The rear posts of a labelling machine's upper frame stand free at the top. Join them with one member, 20 a year.

The posts are 40 mm square slotted profile, 700 mm between centres. Each has an M8 thread, 23 mm deep, in the middle of its top end. The frame is 740 mm wide over the posts, and nothing should project beyond that.

The other top members have their upper faces 40 mm above the post ends. A flat plastic roof of about 5 kg lies on all of them, so this one has to come level and leave nothing standing up. The member also keeps the two posts from swaying apart when the machine is rolled over a door sill. Fitters must be able to take it off from above, with the posts left in place.

I lay the member across the post ends instead of fitting it between them. Between the posts, its bolts would have to come in from the sides. On top, two vertical bolts clamp it down and come out from above.

A 40 x 40 profile in 6063-T6 gives the right height at once, and sawn to 740 mm it ends flush with the posts. The roof's 5 kg is shared with the other members and is no load for this section. What counts is that each post end is clamped against a full 40 mm wide face, which resists sway.

The bolt holes lie 20 mm from each end, 700 mm apart. A 14 mm counterbore runs 13.2 mm down to the slot's floor, so the M8 head presses on the core and stays 5 mm below the roof. With 26.8 mm under the head, a 45 mm bolt engages 18 mm of the 23 mm thread.

CAD program (CadQuery, mm):

```python
"""Top rear rail."""

import cadquery as cq

CLEAR = {3: 3.4, 4: 4.5, 5: 5.5, 6: 6.6, 8: 9}
COUNTERBORE = {3: 6.5, 4: 8, 5: 10, 6: 11, 8: 14}
PROFILE, PROFILE_R, PROFILE_CORE, CORE_FACE = 40, 1.5, 6.8, 6.8
HALF = PROFILE / 2
SLOT_SHAPE = [(4.1, 20), (4.1, 15.5), (6.5, 15.5), (6.5, 18.2), (10.3, 18.2), (10.3, 11.7), (5.4, CORE_FACE)]  # half a slot: across, from the axis
CORNER_VOID = 6.4
CORNER_VOID_AT = 15.1
FRAME_W = 740


def profile(length):
    """Frame profile along z."""
    body = cq.Workplane("XY").rect(PROFILE, PROFILE).extrude(length).edges("|Z").fillet(PROFILE_R)
    slot = (
        cq.Workplane("XY")
        .polyline([*SLOT_SHAPE, *[(-across, height) for across, height in SLOT_SHAPE[::-1]]])
        .close()
        .extrude(length)
    )
    for angle in (0, 90, 180, 270):
        body = body.cut(slot.rotate((0, 0, 0), (0, 0, 1), angle))
    voids = (
        cq.Workplane("XY")
        .rarray(2 * CORNER_VOID_AT, 2 * CORNER_VOID_AT, 2, 2)
        .rect(CORNER_VOID, CORNER_VOID)
        .extrude(length)
    )
    core = cq.Workplane("XY").circle(PROFILE_CORE / 2).extrude(length)
    return body.cut(voids).cut(core)


# bolts sunk from +x into the member that butts against -x
rail = (
    profile(FRAME_W)
    .copyWorkplane(cq.Workplane("YZ", origin=(HALF, 0, 0)))
    .pushPoints([(0, HALF), (0, FRAME_W - HALF)])
    .cboreHole(CLEAR[8], COUNTERBORE[8], HALF - CORE_FACE, depth=PROFILE)
)

result = rail
```
